A two-speed gearbox stands on a plate among circuit boards; its case must keep the grease in and carry the free end of the motor shaft. Datum: the driven shaft's axis at the plate's face, x away from the plate, y along it, z up. On the driven shaft sit a 52.5 mm wheel (x 1 to 9), a 45.4 mm sleeve (to 28.7, its 31 mm dogs to 31.7), a 37.5 mm wheel (32 to 40) and a 24 mm collar that continues outward. The motor shaft, at y −37.5, carries pinions of 27.5 and 42.5 mm up to x 38.5; the larger has a recess 28.5 mm wide and 4.2 deep in its outer end. The shaft's 10 × 22 × 6 bearing sits at x 34.8 to 40.8, under 670 N, and the shaft ends at x 41.3. A 49 mm wide fork and its screw move at x 15 to 28 on a rod at z −36. The plate spans y −64 to 31 and z −47 to 27. Walls of the surrounding hull lie at x 42 and z 27. Boards lie below z −28 as far as y −22, and 5 mm cables run along the hull's wall at z −46, from x 33.5 outward. 200 a year.

The bearing's place settles the shape. It lies under the large pinion's teeth, so its seat is a 27 mm boss that stands inside the pinion's recess with 0.75 mm to spare. The teeth then load the bearing 2.5 mm from its middle and hardly bend the shaft. The 22 mm seat is 6.2 mm deep, and an 18 mm hole behind it clears the shaft's end and lets the bearing be pushed out.

The case is milled from a 6061-T6 block. Bearing seat and dowel holes are made in one set-up, because the seat must line up with the motor on the plate. Two 4 mm dowels place it and four M4 screws hold it.

Stepped rooms follow the wheels with about 1 mm round them, and a deeper sump takes the fork. A 22 mm wide window in the top lets grease in. The hull's ceiling, 0.1 mm above, closes it.

CAD program (build123d, mm):

```python
"""Gear case. Keeps the grease on gears and dogs and off the boards, and carries the end of the motor's shaft.

The origin lies on the driven shaft's axis, 4 mm behind the plate's face, so that every x here is 4 more than in the brief.
"""

import math
from build123d import *

X, Y, Z = Vector(1, 0, 0), Vector(0, 1, 0), Vector(0, 0, 1)
ON_BASE = (Align.CENTER, Align.CENTER, Align.MIN)
CLEAR = {1.6: 1.8, 2: 2.4, 2.5: 2.9, 3: 3.4, 4: 4.5, 5: 5.5, 6: 6.6}


def polar(radius, angle, centre=(0, 0)):
    return centre[0] + radius * math.cos(math.radians(angle)), centre[1] + radius * math.sin(math.radians(angle))


TYRE_R = 114
AXLE_Z = TYRE_R
BAY_X = 46
CEILING = 141
END_FLOAT = 0.2
SHIFT_M = 1.25
LOW_TEETH = (20, 40)
SHIFT_FACE = 8
MOTOR_Y = -SHIFT_M * sum(LOW_TEETH) / 2
PLATE_X = 4
LOW_X = 5
HIGH_X = 36
SOLENOID_Z = -36
PINION_END = 42.5
SUPPORT_X = 38.8
SUPPORT_D = 22
SUPPORT_W = 6
CASE_END, CASE_SEAT, CASE_TOP = BAY_X - 0.2, 36.5, CEILING - AXLE_Z - 0.1
CASE_SCREWS, CASE_DOWELS = [(-59, 18), (-59, -18), (26, 18), (25, -29.5)], [(-23, 22.5), (17, -36)]


def at(point, way=Z, spin=0):
    """A place whose z points along way."""
    way = Vector(way).normalized()
    across = Y * way.X if abs(way.X) > 0.99 else X - way * way.X
    return Plane(point, x_dir=across, z_dir=way).location * Rot(0, 0, spin)


def outline(points, plane=Plane.XY):
    with BuildSketch(plane) as sketch:
        with BuildLine():
            Polyline(*points, close=True)
        make_face()
    return sketch.sketch


def wrap(circles, plane=Plane.XY):
    """The outline drawn taut round circles (x, y, radius), given anticlockwise."""
    turns = [math.degrees(math.atan2(b[1] - a[1], b[0] - a[0]) - math.acos((a[2] - b[2]) / math.dist(a[:2], b[:2]))) for a, b in zip(circles, circles[1:] + circles[:1])]
    with BuildSketch(plane) as sketch:
        with BuildLine():
            for k, (a, b) in enumerate(zip(circles, circles[1:] + circles[:1])):
                CenterArc(a[:2], a[2], turns[k - 1], (turns[k] - turns[k - 1]) % 360)
                Line(polar(a[2], turns[k], a), polar(b[2], turns[k], b))
        make_face()
    return sketch.sketch


def holes(points, way, d, depth, lead=0):
    """Holes from points along way; lead is the chamfer at the mouth."""
    with Locations(*[at(p, way) for p in points]):
        Cylinder(d / 2, depth, align=ON_BASE, mode=Mode.SUBTRACT)
        if lead:
            Cone(d / 2 + lead, d / 2, lead, align=ON_BASE, mode=Mode.SUBTRACT)


def gearbox_outline(top):
    """Of plate and case, with a sump for the shift fork."""
    with BuildSketch(Plane.YZ) as sketch:
        add(outline([(-64, top), (-64, -25), (-23.5, -25), (-4, -47), (12, -47), (31, -33), (31, top)]))
        fillet(sketch.vertices().filter_by(lambda v: v.Y < 0), 5.5)
    return sketch.sketch


with BuildPart() as case:
    extrude(Pos(PLATE_X, 0, 0) * gearbox_outline(CASE_TOP), CASE_END - PLATE_X, dir=X)
    with Locations((CASE_SEAT, 0, -25)):
        Box(20, 100, 30, align=(Align.MIN, Align.CENTER, Align.MAX), mode=Mode.SUBTRACT)
    # Rooms of the low wheel, of sleeve and fork, and of the high wheel; the hull's ceiling shuts the window through which the case is greased
    with BuildSketch(Plane.YZ):
        Circle(27)
        Rectangle(22, 30, align=(Align.CENTER, Align.MIN))
    extrude(amount=LOW_X + SHIFT_FACE + 1, mode=Mode.SUBTRACT)
    extrude(wrap([(0, SOLENOID_Z + 0.5, 8.5), (11.5, -14, 14), (0, -1, 25.8), (-11.5, -14, 14)], Plane.YZ), CASE_SEAT - 2.8, dir=X, mode=Mode.SUBTRACT)
    holes([(0, 0, 0)], X, 39.5, HIGH_X + SHIFT_FACE + 0.4)
    holes([(0, 0, 0)], X, 25, CASE_END)
    # Room of the pinions, and the bearing's boss
    holes([(0, MOTOR_Y, 0)], X, 44.5, PINION_END + 0.5)
    with Locations(at((SUPPORT_X, MOTOR_Y, 0), X)):
        Cylinder(SUPPORT_D / 2 + 2.5, SUPPORT_W, align=ON_BASE)
    holes([(SUPPORT_X, MOTOR_Y, 0)], X, SUPPORT_D, SUPPORT_W + END_FLOAT, lead=0.5)
    holes([(0, MOTOR_Y, 0)], X, 18, CASE_END)
    holes([(0, y, z) for y, z in CASE_SCREWS], X, CLEAR[4], CASE_SEAT)
    holes([(CASE_SEAT, y, z) for y, z in CASE_SCREWS], X, 7.5, CASE_END - CASE_SEAT)
    holes([(PLATE_X, y, z) for y, z in CASE_DOWELS], X, 4.02, 5, lead=0.4)

result = case.part
```
